The top deck of a service cart has four unused frame sockets that would swallow dirt and small goods, so 12,000 closures a year are needed, each carrying only its share of 400 N spread over the deck, about 2 N. Taking the deck's rim plane as datum, the socket is 52 x 47.2 mm at that level and narrows by 0.5° a side; the deck floor around its mouth lies 6 mm down, and a frame's tenon coming up from below ends 39 mm down. A 4.8 x 25 mm thread-forming screw comes in horizontally 21 mm down, square to a 52 mm wide side, through a slot in the socket's 3.6 mm wall.

The closure has to fill the mouth, stop short of the tenon below and give a sideways screw something to bite. I mould it in polypropylene as a hollow block with 3 mm walls, open on the side where the screw enters, which the socket's wall hides.

Its top lies 5.4 mm below the rim, 0.6 mm proud of the floor. Its lower end is 36 mm down, 3 mm clear of the tenon. The two sides that flank the screw follow the socket's taper with 0.15 mm of play each at the open side, and a chamfer at the lower end leads it in. The mould's 0.5° draft takes 0.4 mm off the top, the lower end and these sides by the far wall, so there the top is 0.2 mm proud and the play 0.55 mm.

A 9.5 mm boss with a 3.9 mm pilot crosses the hollow, so the screw gets about 21 mm of thread. A rib ties the boss to the upper and lower walls. The pilot is formed by two pins that meet in the middle.

CAD program (CadQuery, mm):

```python
"""Socket cap. Y runs down from the deck's rim plane, Z horizontally from the open side, where the screw enters, to the far wall."""

from math import radians, tan
import cadquery as cq

FRAME_T = 50
WALL = 3
RIB = 2
DRAFT = 0.5
SLOPE = tan(radians(DRAFT))
RECESS = 6
MARK = 0.6
TENON_W = 52
TENON_L = 36
TENON_IN = 3.7
PLAY = 0.15
SCREW_AT = 21
PILOT = 3.9
BOSS = 9.5

root = RECESS - MARK
play = PLAY

half, top = TENON_W / 2 - play, FRAME_T - TENON_IN
root_x, end_x = half - root * SLOPE, half - TENON_L * SLOPE
plan = (
    cq.Workplane("XY")
    .polyline([(root_x, root), (end_x, TENON_L), (-end_x, TENON_L), (-root_x, root)])
    .close()
    .val()
)
plan = plan.fillet2D(4, [v for v in plan.Vertices() if v.Y > TENON_L - 1])

body = cq.Workplane("XY").newObject([plan]).toPending().extrude(top, taper=DRAFT)

# lead-in
lead_in = (
    cq.Workplane("YZ")
    .polyline([(TENON_L + 1, top - 2), (TENON_L + 1, top + 1), (TENON_L - 8, top + 1)])
    .close()
    .extrude(TENON_W, both=True)
)
cavity = (
    cq.Workplane("XY")
    .newObject([plan])
    .toPending()
    .offset2D(-WALL, "intersection")
    .extrude(top - WALL, taper=DRAFT)
)
boss = (
    cq.Workplane("YX", origin=(0, SCREW_AT, top - WALL))
    .circle(BOSS / 2)
    .extrude(top - WALL, taper=DRAFT)
)
rib = (
    cq.Workplane("YX", origin=(0, (TENON_L + root) / 2, top - WALL))
    .rect(TENON_L - root - WALL, RIB)
    .extrude(top - WALL - 1, taper=DRAFT)
)
body = body.cut(lead_in).cut(cavity).union(boss).union(rib)

for plane, mouth in (("XY", 0), ("YX", top)):
    pilot = (
        cq.Workplane(plane, origin=(0, SCREW_AT, mouth))
        .circle(PILOT / 2)
        .extrude(top / 2, taper=DRAFT)
    )
    body = body.cut(pilot)

result = body
```
